We need the rail that carries one side of a desktop router's gantry. It hangs between two end plates 520 mm apart, with no support between. Each plate is 2.66 mm thick and has two M5 clearance holes, 10 mm above and 10 mm below the rail's centreline.

V wheels run above and below it: 15.2 mm across, with 45 degree flanks and a 5.9 mm flat rim, on axles 25.95 mm from the centreline. A toothed belt, 6 mm wide and 1.35 mm thick, lies along the top underneath the wheels and is clamped near each end. The carriage's plates leave 28.5 mm of width.

Worst load: a 200 N hand, straight down at mid-length. Wood dust is everywhere. 2,000 a year, at a low price.

The rail has to be beam, wheel track and belt channel at once, so I take 20 x 40 V-slot extrusion in 6063-T6, stood on edge and sawn to 520 mm. The 45 degree slot edges are the running faces, so no separate track is bought or aligned.

The top slot is 6.2 mm wide at its neck and 6 mm deep. The belt lies on its floor with its back about 4.6 mm down, while the wheel rims dip only 1.65 mm. Slot nuts can clamp the belt anywhere along it.

For 200 N at mid-span the moment is 200 x 520 / 4 = 26 N m. Even if only the outer lips carry it, about 22 mm² at 38 mm apart, the stress is 31 N/mm², which 6063-T6 takes easily.

The section's two 4.2 mm cores are already the tapping size for M5. Both are tapped 16 mm deep at each end, so the end screws need no other drilling.

The model, in CadQuery:

```python
"""Y rail. Its length runs along z about its middle, and its 40 mm height along y; the centreline is x = y = 0."""

import cadquery as cq

TAP_DRILL = {2.5: 2.05, 3: 2.5, 4: 3.3, 5: 4.2, 6: 5.0}
MODULE = 20
SLOT_MOUTH, SLOT_W, SLOT_LIP = 9.1, 6.2, 1.8
SLOT_INSIDE, SLOT_KNEE, SLOT_FLOOR, SLOT_DEPTH = 11, 3.5, 6, 6
PROFILE_R = 1.5
END_THREAD = 16  # depth of M5 in the cores
FRAME_L = 520

across = 1
high = 2
length = FRAME_L
tapped_cores = [(0, -MODULE / 2), (0, MODULE / 2)]

half = [
    (SLOT_MOUTH / 2, 0),
    (SLOT_W / 2, -(SLOT_MOUTH - SLOT_W) / 2),
    (SLOT_W / 2, -SLOT_LIP),
    (SLOT_INSIDE / 2, -SLOT_LIP),
    (SLOT_INSIDE / 2, -SLOT_KNEE),
    (SLOT_FLOOR / 2, -SLOT_DEPTH),
]
slot = (
    cq.Workplane("XY")
    .polyline(half + [(-x, y) for x, y in half[::-1]])
    .close()
    .extrude(length / 2, both=True)
)

core, rib = MODULE / 2 - SLOT_DEPTH, SLOT_FLOOR / 2
wall, neck = across * MODULE / 2 - SLOT_LIP, across * MODULE / 2 - core
arm = [(neck - rib, -SLOT_DEPTH), (neck, -rib), (wall, -rib), (wall, rib), (neck, rib), (neck - rib, SLOT_DEPTH)]
void = (
    cq.Workplane("XY")
    .polyline(arm + [(-x, -y) for x, y in arm])
    .close()
    .extrude(length / 2, both=True)
)

bar = (
    cq.Workplane("XY")
    .box(across * MODULE, high * MODULE, length)
    .edges("|Z")
    .fillet(PROFILE_R)
    .cut(void)
)

# each slot's turn about z and the middle of its mouth
for angle, x, y in [
    (0, 0, MODULE),
    (180, 0, -MODULE),
    (90, -MODULE / 2, MODULE / 2),
    (90, -MODULE / 2, -MODULE / 2),
    (-90, MODULE / 2, MODULE / 2),
    (-90, MODULE / 2, -MODULE / 2),
]:
    bar = bar.cut(slot.rotate((0, 0, 0), (0, 0, 1), angle).translate((x, y, 0)))

bar = bar.faces(">Z").workplane(origin=(0, 0, 0)).pushPoints(tapped_cores).hole(TAP_DRILL[5])
for end in (">Z", "<Z"):
    bar = bar.faces(end).workplane(origin=(0, 0, 0)).pushPoints(tapped_cores).hole(5, END_THREAD)

result = bar
```
